Belly half of a 97 g folding toy quadcopter's body. In mm: x from the centreline, y from mid-length (nose negative), z from the ground.
- Upper shell: 40 x 130, meets at z 14.3. Screws from below: 1.7 x 6 at (±13.5, ±47), 1.4 x 5 at (±16.4, ±24.3), into bosses ending at z 14.3 and 13.
- Four hinge blocks, 10.6 wide, at y ±32.5; trunnions 4.6 x 1.8 along y at x ±10.3, z 10.1. Wings fold 90° down, their walls passing 10.2 from that axis; stop them on a face 4.4 from it.
- Board 37 x 44, underside z 14; 1.4 x 4 screws at (±16.2, ±19.5).
- Cell 8 x 25 x 33 and its plug, loaded from below. Door 28 x 46, centred: hooks at x ±8.5 reach y 24.5, latch barb y −27.4.
- Wi-Fi module 19 x 17 at y −48.4.
- Nose panel 28.4 wide, 1.3 thick, front face at y −65, lower edge at z 6.2. Its pins, 2 diameter, at y −61.8, z 14.3, with 2 x 1 O-rings; stop at 30° down.
- Landing: 14 N down on one hinge.
- 60,000 yearly.

Nearly everything in the body hangs on this part, so I mould it in ABS with 1.1 mm walls and let ribs and towers do the joining. The belly's lower edges are rounded to 9.7 mm about the fold axes, which leaves the wings' walls 0.5 mm as they roll round.

Each hinge block drops into a gap with 0.3 mm a side, and its trunnions lie in open saddles 4.8 mm across. They can be laid in from above, and the upper shell closes the eyes. A keel beside each gap stops the folded wing.

The battery bay is a box open below. Its roof ends at z 12.6, 1.4 mm under the board, and has a window for the battery socket's leads. Ribs with a lead-in guide the cell. The inner screw towers are webbed to the bay, saddle and side wall, because they hold the seam beside the hinges. The eight screws that join the shells sit in wells from below, under 1.2 mm floors, so none shows on the back.

The model, in FreeCAD:

```python
"""Lower shell."""

import FreeCAD as App
import Part
from FreeCAD import Vector
from math import cos, radians, sin, sqrt, tan

WALL = 1.1
DRAFT = 0.6
LEAN = tan(radians(DRAFT))
SIDES = (1, -1)
CORNERS = [(sx, sy) for sx in SIDES for sy in SIDES]
HALF_L, BODY_X = 65, 20
BELLY_Z, BELLY_R, SEAM_Z = 0.4, 9.7, 14.3
STEP_W, STEP_H = 1.2, 0.9  # the seam steps up beside the nose panel
TOWER_X, TOWER_Y, TOWER_D, WELL_D, TOWER_FLOOR, TOWER_SOCKET = 13.5, 47, 6, 4, 1.2, 0.8
SHELL_BOSS_D = 3.8
CORNER_X = 16.4
CORNER_Y = 24.3
CORNER_Z = 13
CORNER_WELL_D = 3.3
BOARD_SCREW = (1.4, 4)
SHELL_CLEAR = 1.9
SMALL_PILOT = 1.1
SMALL_CLEAR = 1.6
SMALL_BOSS_D = 2.9
PANEL_X, PANEL_Z, PANEL_T, PANEL_GAP, SILL_Z = 14.2, 6.2, 1.3, 0.2, 5.8
PANEL_BACK = PANEL_T - HALF_L
TILT_Y = -61.8
TILT_RANGE = 30
TILT_PIN_D = 2
RING_CORD, RING_EYE_D, PIVOT_T, PIVOT_BACK_Y = 1, 3.6, 2.2, -59
TILT_STOP_Y = TILT_Y + (PANEL_BACK - TILT_Y) * cos(radians(TILT_RANGE)) + (SEAM_Z - PANEL_Z) * sin(radians(TILT_RANGE))
ROTOR_Y = 32.5
MOTOR_Z = 6.7
ARM_R = 5.3
FOLD_X = 10.3
FOLD_Z = 10.1
TONGUE_T = 1
EYE_D = 4.8
GAP_Y, SADDLE_T = ARM_R + 0.3, 1.2  # half the gap that takes a hinge block
KEEL_X, KEEL_TOP = FOLD_X - (FOLD_Z - MOTOR_Z + TONGUE_T), 6.2  # a folded wing stops here
FLOOR_Z = BELLY_Z + WALL
CELL_W = 25
CELL_L = 33
CELL_T = 8
CELL_Y = -21.6
CELL_PLAY = 0.5
CELL_GAP = 2
FENCE_T = 1.1
FENCE_H = 3
CELL_Z, CELL_END = FLOOR_Z + CELL_GAP, CELL_Y + CELL_L
BAY_X, BAY_Y, BAY_Z, BAY_RIBS, SEAT_Y, DOOR_GAP = 14, 23, CELL_Z + CELL_T, (-15, 5), 21, 0.1
HOOK_X = 8.5
HOOK_W = 3
HOOK_L = 1.5
OVERTRAVEL = 0.6
LATCH_W = 6.6
LATCH_Y = -26.6
NAIL_R = 2
LOUVRE_W = 1.4
LOUVRE_L = 8
WINDOW_X = 8.5
BOARD_Z = 14
BOARD_HOLE_X = 16.2
BOARD_HOLE_Y = 19.5
WIFI_W = 19


def rib(x0, x1, y0, y1, root, tip):
    """A rectangular rib, pad or pocket with draft."""
    x, y, height = abs(x1 - x0) / 2, abs(y1 - y0) / 2, abs(tip - root)
    lean = height * LEAN
    shape = Part.makeWedge(-x, 0, -y, lean - y, lean - x, x, height, y, y - lean, x - lean)
    turn = App.Rotation(Vector(1, 0, 0), 90 if tip > root else -90)
    shape.Placement = App.Placement(Vector((x0 + x1) / 2, (y0 + y1) / 2, root), turn)
    return shape


def boss(d, root, tip):
    """A round boss or hole with draft, on the z axis."""
    way = 1 if tip > root else -1
    height = abs(tip - root)
    return Part.makeCone(d / 2, d / 2 - height * LEAN, height, Vector(0, 0, root), Vector(0, 0, way))


def lead_in(d, mouth, way, size=0.3):
    """The chamfer at the mouth of a bore on the z axis that runs the given way."""
    return Part.makeCone(d / 2 + size, d / 2 - 0.1, size + 0.1, Vector(0, 0, mouth), Vector(0, 0, way))


def pad(x0, x1, y0, y1, z0, z1):
    """A low pad or window that needs no draft."""
    return Part.makeBox(abs(x1 - x0), abs(y1 - y0), abs(z1 - z0), Vector(min(x0, x1), min(y0, y1), min(z0, z1)))


def rod(d, start, end):
    run = Vector(*end) - Vector(*start)
    return Part.makeCylinder(d / 2, run.Length, Vector(*start), run)


def placed(shape, places):
    """Copies of a round shape on the z axis, each with its seam toward the side wall."""
    return [shape.rotated(Vector(0, 0, 0), Vector(0, 0, 1), 0 if x > 0 else 180).translated(Vector(x, y, 0)) for x, y in places]


def symmetric(points):
    return [*points, *[(-x, z) for x, z in reversed(points)]]


def along_y(points, y0, y1):
    """A section in x and z, drawn out from y0 to y1."""
    corners = [Vector(x, y0, z) for x, z in points]
    return Part.Face(Part.makePolygon(corners + corners[:1])).extrude(Vector(0, y1 - y0, 0))


def along_x(points, x0, x1):
    """A section in y and z, drawn out from x0 to x1."""
    corners = [Vector(x0, y, z) for y, z in points]
    return Part.Face(Part.makePolygon(corners + corners[:1])).extrude(Vector(x1 - x0, 0, 0))


def lower_hull(inset):
    """The belly, whose edges are rounded about the fold axes."""
    side, end, floor = BODY_X - inset, HALF_L - inset, BELLY_Z + inset
    lean = (SEAM_Z - floor) * LEAN
    hull = along_y(symmetric([(side - lean, floor), (side, SEAM_Z)]), -HALF_L - 1, HALF_L + 1)
    edges = [e for e in hull.Edges if e.CenterOfMass.z < floor + 0.1 and abs(e.CenterOfMass.x) > 1]
    hull = hull.makeFillet(BELLY_R - inset, edges)
    return hull.common(along_x(symmetric([(end - lean - LEAN, floor - 1), (end + LEAN, SEAM_Z + 1)]), -BODY_X - 1, BODY_X + 1))


def nose_opening(root, tip, back):
    return rib(-PANEL_X - PANEL_GAP, PANEL_X + PANEL_GAP, -HALF_L - 2, back, root, tip)


def seam_steps():
    edge = PANEL_X + PANEL_GAP
    return [pad(s * edge, s * (edge + STEP_W), -HALF_L, WALL - HALF_L, SEAM_Z, SEAM_Z + STEP_H) for s in SIDES]


def tilt_eyes():
    """A seat for the friction ring and a journal for the pin, on each side."""
    edge = PANEL_X + PANEL_GAP
    return [rod(d, (-edge - length, TILT_Y, SEAM_Z), (edge + length, TILT_Y, SEAM_Z))
            for d, length in ((RING_EYE_D, RING_CORD + 0.2), (TILT_PIN_D + 0.2, PIVOT_T + 0.1))]


def trunnion_eyes(way):
    """The eyes on both fold axes, with a lead-in on the half that lies that way."""
    reach = GAP_Y + SADDLE_T + 0.3
    eyes = []
    for s, e in CORNERS:
        y0, y1 = e * ROTOR_Y - reach, e * ROTOR_Y + reach
        eyes.append(rod(EYE_D, (s * FOLD_X, y0, FOLD_Z), (s * FOLD_X, y1, FOLD_Z)))
        mouth = symmetric([(EYE_D / 2 + 0.4, -0.1), (EYE_D / 2 - 0.2, 0.5)])
        eyes.append(along_y([(s * FOLD_X + x, FOLD_Z + way * z) for x, z in mouth], y0, y1))
    return eyes


def corner_screw_places():
    return [(sx * CORNER_X, sy * CORNER_Y) for sx, sy in CORNERS]


def bay_room():
    return rib(-BAY_X - 0.1, BAY_X + 0.1, -BAY_Y - 0.1, BAY_Y + 0.1, 0, BAY_Z)


def hinge_gaps():
    return [rib(sx * (KEEL_X - 0.15), sx * (BODY_X + 2), sy * (ROTOR_Y - GAP_Y - 0.05), sy * (ROTOR_Y + GAP_Y + 0.05), SEAM_Z + 1, 0) for sx, sy in CORNERS]


def bay_slots():
    """Ways for the door's two hooks and for its latch."""
    top = BAY_Z + WALL + 1
    hooks = [rib(s * (HOOK_X - HOOK_W / 2 - 0.3), s * (HOOK_X + HOOK_W / 2 + 0.3), BAY_Y - 0.3, BAY_Y + HOOK_L + 0.3, top, FLOOR_Z) for s in SIDES]
    return [*hooks, rib(-LATCH_W / 2 - 0.3, LATCH_W / 2 + 0.3, LATCH_Y - 0.1, 1.5 - BAY_Y, top, 0)]


def cell_guides():
    """Ribs with a lead-in round the cell, a fence behind it, and the door's two seats beside its hooks."""
    side, front, back, root = CELL_W / 2 + CELL_PLAY, CELL_Y - CELL_PLAY, CELL_END + CELL_PLAY, BAY_Z + 0.3
    foot, edge_foot, fence_foot = FLOOR_Z + OVERTRAVEL, door_edge_z() + OVERTRAVEL, BAY_Z - FENCE_H
    belly = lower_hull(WALL)
    guides, leads = [], []
    for s in SIDES:
        for y in BAY_RIBS:
            guides.append(rib(s * side, s * (BAY_X + 0.6), y - 0.55, y + 0.55, root, edge_foot))
        guides.append(rib(s * 7.5, s * 8.7, -BAY_Y - 0.5, front, root, foot))
        guides.append(rib(s * side, s * (BAY_X + 0.6), SEAT_Y - 0.55, SEAT_Y + 0.55, root, 0).common(belly))
        leads.append(along_y([(s * side, edge_foot), (s * (side + 0.6), edge_foot), (s * side, edge_foot + 1.8)], front + 1, back))
    guides.append(rib(-BAY_X - 0.6, BAY_X + 0.6, back, back + FENCE_T, root, fence_foot))
    for y, z, way in ((front, foot, -1), (back, fence_foot, 1)):
        leads.append(along_x([(y, z), (y + way * 0.5, z), (y, z + 1.5)], -side, side))
    return guides[0].multiFuse(guides[1:]).cut(leads)


def door_edge_z():
    """Height of the door's inner face at its long edges, where the belly curves up."""
    return FOLD_Z - sqrt((BELLY_R - WALL) ** 2 - (BAY_X - DOOR_GAP - FOLD_X) ** 2)


def screw_well():
    return boss(WELL_D + 0.25, 0, SEAM_Z - TOWER_FLOOR)


def corner_well():
    return boss(CORNER_WELL_D, 0, CORNER_Z - TOWER_FLOOR)


def louvre(y, z, height):
    """A vent slot along x, centred on x = 0."""
    r = LOUVRE_W / 2
    x = (LOUVRE_L + 2) / 2 - r
    edges = [
        Part.LineSegment(Vector(-x, y - r, z), Vector(x, y - r, z)),
        Part.Arc(Vector(x, y - r, z), Vector(x + r, y, z), Vector(x, y + r, z)),
        Part.LineSegment(Vector(x, y + r, z), Vector(-x, y + r, z)),
        Part.Arc(Vector(-x, y + r, z), Vector(-x - r, y, z), Vector(-x, y - r, z)),
    ]
    return Part.Face(Part.Wire([e.toShape() for e in edges])).extrude(Vector(0, 0, height))


def roof_openings():
    """The window that passes the battery's socket on its leads, and vents over the cell."""
    start, stop = CELL_END + CELL_PLAY + FENCE_T + 0.2, BAY_Y - 0.7
    z, height = BAY_Z - 0.1, WALL + 0.2
    window = pad(-WINDOW_X, WINDOW_X, start, stop, z, z + height)
    uprights = [e for e in window.Edges if abs(e.CenterOfMass.z - z - height / 2) < 0.01]
    return [window.makeFillet(1, uprights), *[louvre(3 + y, z, height) for y in (-6, -2, 2, 6)]]


def make_lower_shell():
    edge, roof = PANEL_X + PANEL_GAP, BAY_Z + WALL
    towers = [(sx * TOWER_X, sy * TOWER_Y) for sx, sy in CORNERS]
    posts = [(sx * BOARD_HOLE_X, sy * BOARD_HOLE_Y) for sx, sy in CORNERS]

    bay = rib(-BAY_X - WALL - 0.1, BAY_X + WALL + 0.1, -BAY_Y - WALL - 0.1, BAY_Y + WALL + 0.1, 0, roof)
    bay = bay.makeFillet(1.5, [e for e in bay.Edges if e.CenterOfMass.z > roof - 0.01])

    corner_r = CORNER_WELL_D / 2 + WALL
    parts = placed(boss(SMALL_BOSS_D + 0.3, 0, BOARD_Z), posts)
    parts += placed(boss(2 * corner_r, 0, CORNER_Z), corner_screw_places())
    for sx, sy in CORNERS:  # each corner tower joins the bay, the saddle, the wall and the board's post
        parts.append(rib(sx * CORNER_X, sx * BODY_X, sy * (CORNER_Y - corner_r), sy * (CORNER_Y + corner_r), 0, CORNER_Z))
        parts.append(rib(sx * BAY_X, sx * (CORNER_X + WALL / 2), sy * BOARD_HOLE_Y, sy * CORNER_Y, 0, CORNER_Z))
    inside = bay.fuse(parts).removeSplitter()

    parts, keels = [], []
    for sx, sy in CORNERS:  # saddles for the trunnions, and the keel's edge
        span = GAP_Y + SADDLE_T + 0.1
        parts.append(rib(sx * (KEEL_X - WALL), sx * BODY_X, sy * (ROTOR_Y - span), sy * (ROTOR_Y + span), 0, FOLD_Z))
        keels.append(rib(sx * 3, sx * FOLD_X, sy * (ROTOR_Y - GAP_Y - 0.05), sy * (ROTOR_Y + GAP_Y + 0.05), SEAM_Z + 1, KEEL_TOP))
        x = KEEL_X - WALL + 0.05  # a tie from the bay's end to the saddle
        parts.append(rib(sx * x, sx * (x + 1.3), sy * BAY_Y, sy * (ROTOR_Y - span + 0.5), 0, FOLD_Z - 1.4))
        parts.append(rib(sx * BOARD_HOLE_X, sx * BODY_X, sy * BOARD_HOLE_Y - 0.6, sy * BOARD_HOLE_Y + 0.6, 0, FOLD_Z))  # ties from the board's posts to the wall
    for s in SIDES:
        parts.append(rib(s * edge, s * (edge + PIVOT_T + 0.15), -HALF_L, PIVOT_BACK_Y, 0, SEAM_Z))
        parts.append(rib(s * (WIFI_W / 2 + 0.4), s * (WIFI_W / 2 + 1.7), TILT_STOP_Y - 0.07, TILT_STOP_Y + 7, 0, PANEL_Z + 1))  # stops of the tilt
    inside = inside.fuse(parts).removeSplitter().cut(keels)

    room = lower_hull(WALL).cut(inside)
    hull = lower_hull(0)
    shell = hull.cut(room)

    # the screw towers stand above the seam, and their feet end within the belly's wall
    raised = hull.translated(Vector(0, 0, 1))
    columns = [t.common(raised) for t in placed(boss(TOWER_D + 0.3, 0, SEAM_Z + TOWER_SOCKET), towers)]
    shell = shell.fuse([*columns, *seam_steps()]).removeSplitter()
    shell = shell.cut(bay_room())
    shell = shell.fuse(cell_guides()).removeSplitter()
    shell = shell.cut([*hinge_gaps(), *bay_slots(), nose_opening(SEAM_Z + STEP_H, SILL_Z, PANEL_BACK), *tilt_eyes(), *trunnion_eyes(-1)])

    nail = Part.makeCylinder(NAIL_R, FLOOR_Z + 1).rotated(Vector(0, 0, 0), Vector(0, 0, 1), 90)
    shell = shell.cut([nail.translated(Vector(0, LATCH_Y, 0)), *roof_openings()])

    holes = []
    for hole in (screw_well(), rod(SHELL_CLEAR, (0, 0, 0), (0, 0, SEAM_Z)), boss(SHELL_BOSS_D + 0.25, SEAM_Z + TOWER_SOCKET, SEAM_Z)):
        holes += placed(hole, towers)
    for hole in (corner_well(), rod(SMALL_CLEAR, (0, 0, 0), (0, 0, CORNER_Z))):
        holes += placed(hole, corner_screw_places())
    for hole in (rod(SMALL_PILOT, (0, 0, BOARD_Z - BOARD_SCREW[1] - 1), (0, 0, BOARD_Z)), lead_in(SMALL_PILOT, BOARD_Z, -1, 0.2)):
        holes += placed(hole, posts)
    return shell.cut(holes).removeSplitter()


result = make_lower_shell()
Part.show(result)
```
